- Lamination for the toothed cores of a stepper rotor that makes 200 steps a turn with two phases.
- Ten of these and one flat end sheet form a core 5.5 mm long; a rotor has four cores.
- Shaft: 13.96 mm diameter, with one straight keyway 2 mm wide whose floor lies 6.3 mm from the centre.
- Ring magnets, 24 mm outside and 14.2 inside, are bonded between cores. The cores on the two sides of a magnet must stand half a tooth apart.
- Stator: 26 mm bore, teeth about 0.67 mm wide, air gap 0.07 mm.
- The sheets of a core must locate each other.
- Yearly need: 400,000.

Two phases make four steps for each tooth, so 200 steps need 50 teeth. The finished rotor is ground to 25.86 mm, h6, for the 0.07 mm gap. A sheet stamped to that size would leave nothing to grind, and cleaning it up would widen the gap, so the sheet is stamped at 26.06 mm, 0.1 mm more all round. The flat end sheet needs the same outside, which is asked of its designer. The grooves are 0.95 mm wide and stamped 0.9 deep; grinding leaves them 0.8 deep, between teeth about 0.67 mm wide, close to the stator's.

The half-tooth offset would normally take two different sheets or two keyways. Here the tooth pattern is turned 1.8°, a quarter of a tooth, from the key tab. A core that is turned over then stands 3.6° from one that is not, and one die makes them all.

The tab is 1.9 mm wide and ends 0.2 mm above the keyway's floor, so the 14 mm bore does the centring.

At eleven sheets to 5.5 mm each is 0.5 mm thick. Four half-sheared pegs, 1.5 mm across, locate one sheet on the next. There are four 3 mm pilot holes. The sheets are stamped from M400-50A strip.

The model, in build123d:

```python
"""Rotor sheet."""

from math import cos, radians, sin
from build123d import *

SHEET = 0.5
BORE_D, AIR_GAP = 26, 0.07  # bore and rotor are ground
DIMPLE_D, DIMPLE_H = 1.5, 0.25  # half-sheared pegs
ROTOR_D = BORE_D - 2 * AIR_GAP
GRIND = 0.1  # left all round the stamped sheet; the grooves are set from the ground size
ROTOR_TEETH, ROTOR_GROOVE_W, ROTOR_GROOVE_DEPTH, ROTOR_HOLE_D = 50, 0.95, 0.8, 14
ROTOR_DIMPLE_R, ROTOR_DIMPLES, ROTOR_PILOT_D = 9.6, 4, 3
KEY_W, KEY_FLOOR, KEY_PLAY = 2, 6.3, 0.1  # all cores are turned against one flank before the adhesive sets
UP = (Align.CENTER, Align.CENTER, Align.MIN)


def polar(r, angle):
    return r * cos(radians(angle)), r * sin(radians(angle))


ROTOR_PILOTS = [polar(ROTOR_DIMPLE_R, k * 360 / ROTOR_DIMPLES) for k in range(ROTOR_DIMPLES)]
ROTOR_DIMPLE_SPOTS = [polar(ROTOR_DIMPLE_R, (k + 0.5) * 360 / ROTOR_DIMPLES) for k in range(ROTOR_DIMPLES)]


def rotor_outline(d=ROTOR_D):
    """Fifty teeth, a quarter of a tooth off the key: a core that is turned over stands half a tooth on."""
    with BuildSketch() as outline:
        Circle(d / 2)
        with PolarLocations(ROTOR_D / 2, ROTOR_TEETH, 360 / ROTOR_TEETH / 4):
            SlotOverall(2 * ROTOR_GROOVE_DEPTH, ROTOR_GROOVE_W, mode=Mode.SUBTRACT)
        with Locations(*ROTOR_PILOTS):
            Circle(ROTOR_PILOT_D / 2, mode=Mode.SUBTRACT)
        Circle(ROTOR_HOLE_D / 2, mode=Mode.SUBTRACT)
        with Locations((KEY_FLOOR + 2 * KEY_PLAY, 0)):
            Rectangle(ROTOR_HOLE_D / 2 - KEY_FLOOR, KEY_W - KEY_PLAY, align=(Align.MIN, Align.CENTER))
    return outline.sketch


outline = rotor_outline(ROTOR_D + 2 * GRIND)
dimples = ROTOR_DIMPLE_SPOTS

with BuildPart() as sheet:
    extrude(outline, SHEET, dir=(0, 0, 1))
    with Locations(*dimples):
        Cylinder(DIMPLE_D / 2, DIMPLE_H, align=UP, mode=Mode.SUBTRACT)
    with Locations(*[(x, y, SHEET) for x, y in dimples]):
        Cylinder(DIMPLE_D / 2, DIMPLE_H, align=UP)

result = sheet.part
```
